We need the piece that closes the bottom of each machine foot and stands on the floor. The foot is a vertical steel tube, 60 mm square outside, with a 3 mm wall and 4 mm outer corner radius; its lower end is cut square. Take that end as the datum. The underside of your piece must lie 5 mm below it, which sets the machine's height. The floor is plain concrete, sometimes damp.

There are four feet. If the floor is uneven the machine may rock on two of them, so allow 2.5 kN on one. People walk past: nothing may stand out more than 5 mm beyond the tube's faces. Quantity is 48 a year.

The tube alone would stand on a 3 mm rim and let damp in. A flat plate spreads the load: 2.5 kN over 60 x 60 mm is 0.7 MPa on the concrete.

The 5 mm height is given, so I check it as a plate held round its edge over the tube's 54 mm opening. The stress is about 0.308 x 0.69 x 54² / 5² = 25 MPa, low for S235.

The outline repeats the tube, 60 mm square with 4 mm corners. Nothing stands out to catch a shoe, and the plate lines up with the tube by its edges for welding. It is laser-cut from mild steel with no holes, so it can go on any foot either way up. Black paint protects it with the feet and sills.

CAD program (FreeCAD, mm):

```python
"""Sole. Its underside, on the floor, is z = 0; the tube's lower end, the brief's datum, is at z = 5."""

import FreeCAD as App
import Part
from FreeCAD import Vector

FOOT = 60
SQUARE_60 = {"type": "box", "w": FOOT, "h": FOOT, "wall": 3, "r": 4}
SOLE_T = 5

width = FOOT
height = FOOT
thickness = SOLE_T
radius = SQUARE_60["r"]

blank = Part.makeBox(width, height, thickness, Vector(-width / 2, -height / 2, 0))
corners = [e for e in blank.Edges if abs(e.CenterOfMass.z - thickness / 2) < 0.001]
blank = blank.makeFillet(radius, corners)

result = blank
Part.show(result)
```
